Two of these keep a toothed belt on the elbow pulley of a robot arm, one on each end of the pulley.

- Pulley: Ø81 over its teeth, 27 wide, with three M3 threads on Ø67 in each end face.
- Belt: 25 wide, steel-corded; its back runs at Ø85. It pulls with up to 1.7 kN and may wander sideways.
- At the upper end a Ø55 shaft enters the pulley. At the lower end a ring of screw heads reaches Ø53.
- The upper one turns at the mouth of a fixed Ø92 opening.
- The lower one goes on after the belt has been led over the pulley from below.
- Clean room, dry, no coating that the belt could rub off.
- 240 a year.

Because the belt goes on from the end, the flange has to be a separate disc that screws on afterwards. A flat ring does the job at both ends, so one part serves twice.

The outside is Ø88. That stands 1.5 mm above the belt's back, enough to stop it climbing over, and leaves 2 mm to the Ø92 opening. The Ø58 bore clears both the Ø55 shaft and the screw heads. Three Ø3.4 holes on Ø67 keep 2.8 mm of metal to the bore.

I use 1.5 mm stainless 304. The belt's edge rubs on it, and bare steel has no layer to wear through. The ring is cut by laser in one pass and needs no machining. Tumbling then takes off the cutting burr, which would otherwise shave the belt, and passivating finishes it.

The model, in build123d:

```python
"""Pulley flange."""

import math
from build123d import *

PULLEY_RIM = 1.5
ELBOW_FLANGE = (88, 58, 67)
CLEAR = {3: 3.4, 4: 4.5, 5: 5.5, 6: 6.6, 8: 9}
UP, DOWN = (Align.CENTER, Align.CENTER, Align.MIN), (Align.CENTER, Align.CENTER, Align.MAX)
OVER = Rot(180, 0, 0)
FACING = {"+x": Rot(0, 90, 0), "-x": Rot(0, -90, 0), "+y": Rot(-90, 0, 0), "-y": Rot(90, 0, 0), "+z": Rot(0, 0, 0), "-z": OVER}


def polar(radius, angle):
    return radius * math.cos(math.radians(angle)), radius * math.sin(math.radians(angle))


def circle_of(pcd, count, start=0, about=(0, 0)):
    return [(about[0] + x, about[1] + y) for x, y in (polar(pcd / 2, start + 360 * k / count) for k in range(count))]


def on(points, z, facing="+z"):
    """Places on a level face; their own z looks out of it."""
    return [Pos(x, y, z) * FACING[facing] for x, y in points]


def drilled(places, d, depth):
    with Locations(*places):
        Cylinder(d / 2, depth, align=DOWN, mode=Mode.SUBTRACT)


ELBOW_FLANGE_SCREWS = circle_of(ELBOW_FLANGE[2], 3)
sizes = ELBOW_FLANGE
screws = ELBOW_FLANGE_SCREWS

with BuildPart() as disc:
    Cylinder(sizes[0] / 2, PULLEY_RIM, align=UP)
    drilled(on([(0, 0)], PULLEY_RIM), sizes[1], PULLEY_RIM)
    drilled(on(screws, PULLEY_RIM), CLEAR[3], PULLEY_RIM)

result = disc.part
```
